In a small robot gripper each finger hangs on two parallel links, and this part is the outer one, 400 a year. Measured from its pivot on the gripper body, its second pivot, on the finger's carrier, lies 37.5 mm away; body and carrier are both 16.4 mm thick along the pins, the 2.5 mm pins have 25.3 mm between head and clip, the body reaches up to 18 mm out along the link, and the carrier's end is rounded to 3 mm about its pin. The link swings through 50 degrees, comes within 9.8 mm of the other link, centre to centre, when the gripper shuts, and carries up to 52 N along its length when the finger grips hard at its tip, while the finger must not twist.

To stop the finger twisting, the link holds each pin at both ends, outside the body and outside the carrier. That makes it a ladder: two side bars joined by one rung.

The forks are 16.9 mm apart, which leaves 0.25 mm a side, and the link is 25 mm over its bars to suit the pins. The rung lies from 21 to 28.5 mm. It clears the body by 3 mm and stays well off the carrier.

Strength is no issue. At a pin hole the two bars leave 2 x 4.05 x 2.5 = 20 mm2, so 52 N gives 2.6 MPa. The 5 mm thickness puts 1.25 mm of metal round each hole, and leaves 4.8 mm to the other link when shut.

The profile is laser-cut from 6061 plate with 2.5 mm inner corners, and the ends are rounded about the pins. Each hole is reamed through both bars in one pass, so the pins stand parallel.

The part in build123d (millimetres):

```python
"""Outer link."""

from build123d import *

JAW_LINK = 37.5
PIN_HOLE = 2.5
JAW_LINK_T = 5
FORK_IN = 8.45
FORK_OUT = 12.5
LASER_R = 2.5
RUNG = (21, 28.5)
HANGING = (Align.CENTER, Align.CENTER, Align.MAX)


def bores(plane, points, d, depth):
    """Flat-ended holes, from the plane inward."""
    with Locations(plane), Locations(*points):
        Cylinder(d / 2, depth, align=HANGING, mode=Mode.SUBTRACT)


def level(z):
    return Plane.XY.offset(z)


def outline(plane, points, corner=0):
    with BuildSketch(plane) as s:
        with BuildLine():
            Polyline(*points, close=True)
        make_face()
        if corner:
            fillet(s.vertices(), corner)
    return s.sketch


def both_sides(half):
    return [*half, *((x, -y) for x, y in reversed(half))]


def corners_near(sketch, *points):
    return [sketch.vertices().sort_by_distance((x, y, 0))[0] for x, y in points]


def outer_link_outline():
    back, front = -JAW_LINK_T / 2, JAW_LINK + JAW_LINK_T / 2
    half = [(RUNG[0], FORK_IN), (back, FORK_IN), (back, FORK_OUT), (front, FORK_OUT), (front, FORK_IN), (RUNG[1], FORK_IN)]
    with BuildSketch() as s:
        add(outline(Plane.XY, both_sides(half)))
        fillet(corners_near(s, *both_sides([half[0], half[-1]])), LASER_R)
    return s.sketch


sketch = outer_link_outline()
thick = JAW_LINK_T
start = 0
end = JAW_LINK

with BuildPart() as p:
    extrude(Plane.XZ * sketch, thick / 2, both=True)
    with BuildSketch(), Locations(((start + end) / 2, 0)):
        SlotCenterToCenter(end - start, thick)
    extrude(amount=FORK_OUT + 1, both=True, mode=Mode.INTERSECT)
    bores(level(FORK_OUT), [(start, 0), (end, 0)], PIN_HOLE, 2 * FORK_OUT)

result = p.part
```
